The cooking surface of a tabletop griddle, heated from below by gas to 300 °C and scraped with steel tools.

Datum: middle of the width, at the case's front edge, on the plate's underside; x right, y rearward, z up (mm).

- At least 1,700 cm² flat, with walls that keep food and grease in.
- Four pins are fixed underneath: x = ±265.5, y = 65; x = ±263.5, y = 294.
- A hood of 3.6 kg hinges on the plate's sides on M6 screws at y = 340, z = 36. Its ends leave 575 clear.
- Shut, the hood rests on the front wall at z = 24, between y = -23 and -3. Open, its edge leans on the back wall's outer face at y = 352.
- Grease leaves at the rear, over a cup inside x = ±79, y = 332 to 400.
- A spout of 1.5 mm sheet is welded underneath, round the front and sides of the drain: 50 wide inside, from y = 343 to 352, hanging 10 down.
- Load: 150 N of food and pressing.
- 150,000 a year.

I fold the plate from 3 mm S235: it welds, seasons with oil and stands steel scrapers. If the full 365 mm depth shares 150 N at mid-span between the pins, the stress is 150 x 531 / 4 / 548 = 36 MPa.

The tray is 559 x 365 outside, with about 1,930 cm² flat between its bends, and leaves 8 mm a side to the hood's ends. The front wall is 24 high, where the hood rests and a turner passes easily. The back wall is 60 high to stop scrapings. The side walls curve up between them, which puts enough metal round the 6.2 mm hinge holes.

The drain is an opening 50 wide at the foot of the back wall. It also cuts the last 9 mm of the floor, so grease needn't climb an edge. The spout leads it down into the cup; from the bare edge it could creep along the underside towards the flames.

Bends have an inside radius of 3 mm, one thickness, so they don't crack and wipe clean. The corners are welded tight, and the plate is oiled.

The part in CadQuery (millimetres):

```python
"""Griddle plate."""

import math

import cadquery as cq

PLATE_W, PLATE_FRONT, PLATE_BACK, PLATE_T = 559, -13, 352, 3
LIP_H, BACK_H, DRAIN_W, DRAIN_H, DRAIN_Y = 24, 60, 50, 16, 343
PIVOT_Y, PIVOT_H = 340, 36
BUSH_BORE = 6.2

t, half, zone = PLATE_T, PLATE_W / 2, 2 * PLATE_T
front, back = PLATE_FRONT + t / 2, PLATE_BACK - t / 2


def bent(plane, start, end, start_h, end_h):
    """Section of a sheet with both ends bent up, inside radius t, outside radius zone."""
    return (
        plane.moveTo(start, start_h)
        .lineTo(start, zone)
        .tangentArcPoint((zone, -zone))
        .lineTo(end - zone, 0)
        .tangentArcPoint((zone, zone))
        .lineTo(end, end_h)
        .lineTo(end - t, end_h)
        .lineTo(end - t, zone)
        .tangentArcPoint((-t, -t))
        .lineTo(start + zone, t)
        .tangentArcPoint((-t, t))
        .lineTo(start + t, start_h)
        .close()
    )


plate = bent(cq.Workplane("YZ"), PLATE_FRONT, PLATE_BACK, LIP_H, BACK_H).extrude(half - zone, both=True)
plate = plate.union(
    bent(cq.Workplane("XZ", origin=(0, PLATE_FRONT + zone, 0)), -half, half, zone + t, zone + t)
    .extrude(PLATE_FRONT - PLATE_BACK + 2 * zone)
)

for y, h in ((front, LIP_H), (back, BACK_H)):  # the welds that close the corners' seams and reliefs aren't drawn
    plate = plate.union(
        cq.Workplane("XY", origin=(0, y, zone))
        .box(PLATE_W - 2 * t - 0.4, t, h - zone, centered=(True, True, False))
    )

# side walls, their top edge an arc that leaves the back horizontally
a, b = PLATE_FRONT + t, PLATE_BACK - t
rise = BACK_H - LIP_H
arc_r = ((b - a) ** 2 + rise**2) / (2 * rise)
arc_mid = math.atan2(rise, b - a)
for x in (half - t, -half):
    plate = plate.union(
        cq.Workplane("YZ", origin=(x, 0, 0))
        .moveTo(a, LIP_H)
        .lineTo(a, zone)
        .lineTo(b, zone)
        .lineTo(b, BACK_H)
        .threePointArc(
            (b - arc_r * math.sin(arc_mid), BACK_H - arc_r * (1 - math.cos(arc_mid))),
            (a, LIP_H),
        )
        .close()
        .extrude(t)
    )

plate = plate.cut(
    cq.Workplane("YZ").moveTo(PIVOT_Y, PIVOT_H).circle(BUSH_BORE / 2).extrude(PLATE_W, both=True)
)

# drain
plate = plate.cut(
    cq.Workplane("XZ", origin=(0, PLATE_BACK, 0))
    .rect(DRAIN_W, 2 * DRAIN_H)
    .extrude(PLATE_BACK - DRAIN_Y)
    .edges("|Y")
    .fillet(8)
)

result = plate
```
